To find and hold a wafer pod's 1 kg lid, a port door carries pins 9 mm across that stand 11 mm out of its face, each in the middle of a suction cup that it must clamp and feed with vacuum of 30 to 50 kPa. Measured back from the door's face, the cup lies in a recess 5 mm deep, its silicone floor is 1.8 mm thick with a 12.7 mm hole, a 9 mm bore leads on through the door to 9 mm, and behind that a coupling offers an M8 thread 12 mm deep, with its vacuum port centred at 24 mm. The pin works in clean air, may bear the lid's whole 10 N, and is needed 600 times a year.

One turned piece locates the lid, clamps the cup and carries the vacuum. The 10 N load is small, so the choice is 303, which cuts cleanly in small holes and stays bright in clean air.

- **Nose:** 9 mm across with a 3 mm radius, which leads it into the lid.
- **Clamping:** a 13 mm step seats on the recess floor, metal on metal. The 20 mm collar then stands 1.5 mm above that floor and squeezes the 1.8 mm cup by 0.3 mm, however hard the coupling is tightened.
- **Vacuum:** a 2.5 mm bore runs up from the tail to a 1.5 mm cross hole, 0.8 mm behind the door's face. It opens in front of the collar, inside the cup.
- **Tail:** the M8 end stops 19 mm behind the face, 5 mm short of the port's centre.

Two 2 mm holes in the collar let a pin spanner hold it while the coupling is tightened.

The part in build123d (millimetres):

```python
"""Registration pin."""

import math
from build123d import *

RIGHT = (1, 0, 0)
UP = (0, 0, 1)
ORIGIN = (0, 0, 0)
CUT = Mode.SUBTRACT
REGISTRATION_D, REGISTRATION_PROUD = 9, 11
CUP_DEPTH = 5
CUP_FLOOR = 1.8
CUP_SQUEEZE = 0.3
PIN_STEP_D = 13  # passes through the cup and seats on the door, metal on metal
PIN_SEAT, PIN_COLLAR, PIN_COLLAR_D = CUP_FLOOR - CUP_SQUEEZE - CUP_DEPTH, 1.5, 20
PIN_THREAD, PIN_TAIL, PIN_SHOULDER, PIN_RELIEF, PIN_BORE, PIN_PORT, PIN_PORT_Z = 8, 19, 8.5, (6.2, 2), 2.5, 1.5, -0.8
SPANNER_HOLE, SPANNER_PCD = 2, 15


def facing(at, way, across=None):
    """A place at a point, its z along way."""
    return Plane(origin=at, x_dir=across, z_dir=way).location


def on_circle(pcd, angles, z):
    return [(pcd / 2 * math.cos(math.radians(a)), pcd / 2 * math.sin(math.radians(a)), z) for a in angles]


def rounds(d, length, points=(ORIGIN,), way=UP, mode=Mode.ADD):
    with Locations(*[facing(p, way) for p in points]):
        Cylinder(d / 2, length, align=(Align.CENTER, Align.CENTER, Align.MIN), mode=mode)


def drill(d, depth, points=(ORIGIN,), way=UP):
    rounds(d, depth, points, way, CUT)


def outline(*corners):
    """A sketch through corners (u, v) or (u, v, radius)."""
    with BuildSketch() as sketch:
        with BuildLine():
            Polyline(*[c[:2] for c in corners], close=True)
        make_face()
        for u, v, radius in (c for c in corners if len(c) == 3):
            fillet(sketch.vertices().sort_by_distance((u, v, 0))[0], radius)
    return sketch.sketch


def turned(*corners):
    """Revolves a profile in (radius, z)."""
    revolve(Plane.XZ * outline(*corners), Axis.Z)


r, tail, seat, (neck, wide) = REGISTRATION_D / 2, PIN_THREAD / 2, PIN_SEAT, PIN_RELIEF
with BuildPart() as part:
    turned((0, -PIN_TAIL), (tail - 0.8, -PIN_TAIL), (tail, 0.8 - PIN_TAIL), (tail, -PIN_SHOULDER - wide), (neck / 2, -PIN_SHOULDER - wide), (neck / 2, -PIN_SHOULDER), (r - 0.015, -PIN_SHOULDER),
           (r - 0.015, -CUP_DEPTH), (PIN_STEP_D / 2, -CUP_DEPTH), (PIN_STEP_D / 2, seat),
           (PIN_COLLAR_D / 2, seat), (PIN_COLLAR_D / 2, seat + PIN_COLLAR), (r, seat + PIN_COLLAR), (r, REGISTRATION_PROUD, 3), (0, REGISTRATION_PROUD))
    drill(PIN_BORE, PIN_TAIL + 0.5, [(0, 0, -PIN_TAIL)])  # vacuum passage
    drill(PIN_PORT, REGISTRATION_D, [(-r, 0, PIN_PORT_Z)], RIGHT)
    drill(SPANNER_HOLE, PIN_COLLAR, on_circle(SPANNER_PCD, (90, 270), seat))  # for a pin spanner

result = part.part
```
